Inside a small lamp house, one piece must tie the upright end plate, which carries lens and lamp, to the horizontal foot. It also leaves an air inlet under the end plate, which a 12 mm probe must not enter.

Measure from the midline, the foot's top and the end plate's back face:
- End plate: lower edge 10 mm up. Two M2.5 screws, 10 to each side and 14.5 up, reach 6.5 mm past its back face.
- Foot: two M4 screws from below, 21 to each side and 11.5 back, reach 7.2 mm above it.
- Cover: side walls 55.6 apart inside. One M3 screw per side, 5.5 back and 5.5 up, reaches 4.6 mm in.
- Lens barrel overhead: lowest point 20 up, and 17 up from 31 back.

A plug is pushed rearwards into the end plate with 50 N, 39 mm up. Stray light should be absorbed. 15 to 60 °C, 200 a year.

Three neighbours screw into this piece from four directions, so it is a solid block with blind threads: 6061-T6, milled, tumbled and black anodised against stray light.

It is 55.2 mm wide, to slip between the cover's walls, and 19 high, 1 mm under the barrel. The height helps against the plug's push, because the end plate tips over the block's top edge. Each M2.5 screw then takes 50 x (39 - 19) / (19 - 14.5) / 2 = 111 N. Each foot screw takes 50 x 39 / (16 - 11.5) / 2 = 217 N.

The arch is 30 wide and 10 high. It opens right up to the end plate's lower edge, and is too low for the 12 mm probe. Above it, 9 mm of metal remains, with the M2.5 threads at mid-height and 3.25 mm above and below them. The legs are 12.6 mm wide, which leaves at least 4 mm beside the M4 threads. The depth of 16 lets each cover thread pass in front of the foot thread with 2.5 mm between them.

CAD program (build123d, mm):

```python
"""Bridge. x = 0 is the midline and z = 0 the foot's top; y points rearwards, with the end plate's back face at y = -70."""

from build123d import *

PITCH = {2: 0.4, 2.5: 0.45, 3: 0.5, 4: 0.7, 5: 0.8}


def pair(x, y):
    return [(-x, y), (x, y)]


HOUSE_FRONT = -70
AXIS_H, INNER_W = 39, 55.2
COVER_SCREW_H = 5.5
BRIDGE_TAP_Y = -64.5
COVER_THREAD = 6
BRIDGE_SCREWS = pair(21, -58.5)
FOOT_THREAD = 8.5
BRIDGE_L, BRIDGE_H, ARCH_W, ARCH_H, ARCH_R = 16, 19, 30, 10, 2.5
PLATE_SCREWS = pair(10, -24.5)
PLATE_THREAD = 7.5
HANGING = (Align.CENTER, Align.CENTER, Align.MAX)


def drilled(m, thread):
    """Depth of the tap drill under a blind thread."""
    return thread + 2 * PITCH[m]


def blind_tap(m, thread):
    Cylinder(m / 2, thread, align=HANGING, mode=Mode.SUBTRACT)
    Cylinder((m - PITCH[m]) / 2, drilled(m, thread), align=HANGING, mode=Mode.SUBTRACT)


def cover_taps(y):
    """Both sides' places of a cover screw, with z pointing out."""
    return [Plane((s * INNER_W / 2, y, COVER_SCREW_H), z_dir=(s, 0, 0)) for s in (-1, 1)]


front = Plane.XZ.offset(-HOUSE_FRONT)
with BuildPart() as bridge:
    with BuildSketch(front):
        Rectangle(INNER_W, BRIDGE_H, align=(Align.CENTER, Align.MIN))
        RectangleRounded(ARCH_W, 2 * ARCH_H, ARCH_R, mode=Mode.SUBTRACT)
    extrude(amount=-BRIDGE_L)
    with Locations(*[front * Pos(x, AXIS_H + z) for x, z in PLATE_SCREWS]):
        blind_tap(2.5, PLATE_THREAD)
    with Locations(*[Pos(x, y) * Rot(X=180) for x, y in BRIDGE_SCREWS]):
        blind_tap(4, FOOT_THREAD)
    with Locations(*cover_taps(BRIDGE_TAP_Y)):
        blind_tap(3, COVER_THREAD)

result = bridge.part
```
